A wheel drive for hazardous areas must not let a flame escape along its axle. A ring round the axle, between its two bearings, forms the long narrow gap that stops it.

Requirements:
- The ground steel axle is 25.01 mm in diameter and turns at up to 75 rpm.
- The ring lies in a 47 mm housing bore, between two 6005 bearings (25 × 47 × 12 mm).
- It keeps their outer rings 15 mm apart and passes a side force of up to 1 kN between them.
- It must not touch the turning inner rings.
- The gap must be at least 12.5 mm long and at most 0.3 mm on the diameter.
- If the axle ever touches it, neither may seize.
- 160 are needed a year.

Two jobs share 15 mm of length: spacing the bearings and quenching a flame. The ring is turned from phosphor bronze, which a steel axle can brush against without seizing.

The bore is 25.2 mm, so the gap on the diameter is 0.19 mm, well under the 0.3 allowed. Each end face is cut back by 0.5 mm inside a 41 mm circle, which keeps it off the inner rings. After the bore's small chamfers the narrow gap is still 13 mm long.

Outside that circle the full 15 mm remains, and it bears on the outer rings alone. On some 340 mm² of face, 1 kN is 3 MPa.

The outside is 46.95 mm, to be bonded into the housing with retaining compound. Bore and outside are turned in one chucking, because any runout between them would use up the gap on one side.

The part in build123d (millimetres):

```python
"""Axle sleeve."""

from build123d import *

LEAD_IN = 0.5
FLAME_GAP = 0.2  # on the diameter, between a shaft and its sleeve
BOND = 0.05  # play for retaining compound
B6005 = (25, 47, 12)
SLEEVE_L = 15


def outline(points, plane=Plane.XY):
    """A sketch through (u, v) corners; a third number rounds that corner."""
    with BuildSketch(plane) as shape:
        Polygon(*[p[:2] for p in points], align=None)
        for u, v, radius in [p for p in points if len(p) > 2]:
            fillet(shape.vertices().sort_by_distance((u, v, 0))[0], radius)
    return shape.sketch


def section(outer, inner=()):
    """Half section of a turned piece as (radius, z), from (diameter, z) corners with z rising; square outside corners get a lead-in."""
    inner = list(inner) or [(0, outer[0][1]), (0, outer[-1][1])]
    corners, points = [Vector(d / 2, z) for d, z in list(outer) + inner[::-1]], []
    for before, here, after in zip(corners[-1:] + corners, corners, corners[1:] + corners[:1]):
        a, b = here - before, after - here
        if here.X and min(a.length, b.length) >= 2 and a.normalized().cross(b.normalized()).Z > 0.999:
            points += [here - a.normalized() * LEAD_IN, here + b.normalized() * LEAD_IN]
        else:
            points.append(here)
    return [(p.X, p.Y) for p in points]


def steps(start, *lands):
    """Corners of a stepped diameter: each land is (diameter, z of its end)."""
    points = []
    for d, end in lands:
        points += [(d, start), (d, end)]
        start = end
    return points


def turned(half_section):
    revolve(outline(half_section, Plane.XZ), Axis.Z)


def shaft_sleeve(bearing, relief, gap=FLAME_GAP, play=BOND):
    """A flameproof sleeve that also spaces the outer rings of two bearings."""
    return section(steps(0, (bearing[1] - play, SLEEVE_L)), steps(0, (relief, 0.5), (bearing[0] + gap, SLEEVE_L - 0.5), (relief, SLEEVE_L)))


AXLE_SLEEVE = shaft_sleeve(B6005, 41)

with BuildPart() as sleeve:
    turned(AXLE_SLEEVE)

result = sleeve.part
```
